Design the part that keeps a battery plug in place under a quadcopter's top plate while the pilot plugs and unplugs from above.

- Datum: x aft, y starboard, z up. The plate's underside is z = 27.5.
- XT30 plug: 5.2 mm in x, 10.2 mm in y, from z = 21 to 30, centred on (63.2, 0); its starboard corners are rounded to 2.2 mm. Each end has a groove 0.6 mm deep from z = 21.7 to 23.2.
- The plate's opening clears the plug by 0.2 mm all round.
- Plate holes for M2 at (64.9, ±8.6). The screws reach down to z = 22.8.
- Neighbours: 5.4 mm columns at (58, ±7.8), and a wall at x = 67.9.
- Leads leave the plug's underside and run forward.
- Force: 30 N, down and up.
- A worn plug must be replaceable.
- 6,000 a year.

The plug already has grooves, so I grip it there and use no glue. The holder is a fork, open to the front. The plug slides in, and then both go up to the plate together. Once the plug stands in the plate's opening it cannot slide out again, so the fork needs no latch.

The two lips are 1.2 mm thick in a 1.5 mm groove and reach 0.5 mm in. Each takes 15 N. At the plug's rounded end the lip engages over only 3.5 mm: 15 / (3.5 × 1.2) is about 4 MPa.

Pulling the battery off presses the holder against the plate. Pushing it on loads the two screws, which bite 4.7 mm into bosses 4.4 mm across. Ribs 3 mm deep tie the bosses to the fork's sides.

PA6 is tough enough for thread-forming screws and insulates the contacts. It is injection moulded and drawn downward from the plate. The fork's tips lean 3°, where core and cavity shut on each other.

The model, in build123d:

```python
"""Plug holder. A fork whose lips lie in the grooves of the plug's grip; the opening in the top plate keeps the plug from sliding out."""

import math
from build123d import *

PILOT = 1.6
TOP = 30
PLATE_T = 2.5
UNDER = TOP - PLATE_T
HOLDER_SCREW = (64.9, 8.6)
PLUG_X = 63.2
PLUG_L = 10.2
PLUG_W = 5.2
GRIP_Z, GRIP_DEPTH = (21.7, 23.2), 0.6  # the grooves in the plug's grip
DRAFT, WALL = 1.5, 1.3
SHUT_OFF = 3  # degrees that a window's edge leans where its mould shuts steel on steel
SIDE_Y = 14.8
TAIL_X = 69


def both(*places):
    return [(x, side * y) for x, y in places for side in (-1, 1)]


def oblong(x0, x1, y0, y1, r=0):
    return [(x0, y0, r), (x1, y0, r), (x1, y1, r), (x0, y1, r)]


def outline(corners, inset=0):
    """The closed line through corners (u, v, radius), moved inward by inset."""
    at = [Vector(c[0], c[1]) for c in corners]
    hand = math.copysign(1, sum(a.cross(b).Z for a, b in zip(at, at[1:] + at[:1])))
    runs = []
    for k, corner in enumerate(corners):
        come, go = (at[k] - at[k - 1]).normalized(), (at[(k + 1) % len(at)] - at[k]).normalized()
        turn = math.atan2(come.cross(go).Z, come.dot(go))
        left = Vector(0, 0, 1).cross(come + go).normalized()
        tip = at[k] + left * (hand * inset / math.cos(turn / 2))
        if len(corner) > 2 and corner[2]:
            r = max(corner[2] - inset * hand * math.copysign(1, turn), 0.2)
            leg = r * math.tan(abs(turn) / 2)
            runs.append((tip - come * leg, tip + left * math.copysign(r / math.cos(turn / 2) - r, turn), tip + go * leg))
        else:
            runs.append((tip,))
    edges = []
    for run, after in zip(runs, runs[1:] + runs[:1]):
        edges += [Edge.make_three_point_arc(*run)] if len(run) == 3 else []
        edges.append(Edge.make_line(run[-1], after[0]))
    return Wire(edges)


def prism(corners, start, end, draft=DRAFT, inset=0, on=Plane.XY):
    """The outline at height start on a plane, drawn to height end and narrowing by the draft."""
    if not draft:
        return Solid.extrude(on.offset(start) * Face(outline(corners, inset)), on.z_dir * (end - start))
    lean = abs(end - start) * math.tan(math.radians(draft))
    return Solid.make_loft([on.offset(start) * outline(corners, inset), on.offset(end) * outline(corners, inset + lean)], ruled=True)


def sideways(corners, start, end, draft=DRAFT, inset=0):
    """A side outline (x, z) drawn toward port, from start to end off the middle plane."""
    return prism(corners, start, end, draft, inset, Plane.XZ)


def post(at, d, start, end, draft=0.0, on=Plane.XY):
    """A round boss or hole of diameter d at height start."""
    base = Plane(on.from_local_coords((*at, start)), z_dir=on.z_dir * math.copysign(1, end - start))
    height = abs(end - start)
    return Solid.make_cone(d / 2, d / 2 - height * math.tan(math.radians(draft)), height, base) if draft else Solid.make_cylinder(d / 2, height, base)


def lean(height, draft=DRAFT):
    return height * math.tan(math.radians(draft))


LIP_Z, HOLDER_BACK, HOLDER_DEPTH = (GRIP_Z[0] + 0.15, GRIP_Z[1] - 0.15), PLUG_X + PLUG_W / 2 + 0.1, 4.8


def holder_rooms():
    """The fork's mouth, the narrower gap between its lips, and the screws' pilots."""
    mouth = lambda half: oblong(PLUG_X - PLUG_W, HOLDER_BACK, -half, half, 0.5)
    return [prism(mouth(PLUG_L / 2 + 0.1), LIP_Z[1], UNDER, -0.5), prism(mouth(PLUG_L / 2 - GRIP_DEPTH + 0.1), LIP_Z[0], LIP_Z[1], -0.5),
            *[post(at, PILOT, UNDER, UNDER - HOLDER_DEPTH, 0.3) for at in both(HOLDER_SCREW)]]


def holder_wedge():
    """All behind the fork's tips, which lean."""
    tips, low = PLUG_X - PLUG_W / 2 + 0.6, LIP_Z[0] - 1
    return sideways([(tips, UNDER), (tips + lean(UNDER - low, SHUT_OFF), low), (TAIL_X, low), (TAIL_X, UNDER)], -SIDE_Y, SIDE_Y, 0)


x, y = HOLDER_SCREW
half = PLUG_L / 2 + 0.2 + WALL
with BuildPart() as holder:
    add(prism(oblong(PLUG_X - PLUG_W, HOLDER_BACK + WALL, -half, half, 0.5), UNDER, LIP_Z[0], 1))
    add(holder_wedge(), mode=Mode.INTERSECT)
    add([post(at, 4.4, UNDER, UNDER - HOLDER_DEPTH, 1) for at in both(HOLDER_SCREW)])
    add(prism(oblong(x - 1.2, x + 1.2, -y, y), UNDER, UNDER - 3, 1))
    add(holder_rooms(), mode=Mode.SUBTRACT)

result = holder.part
```
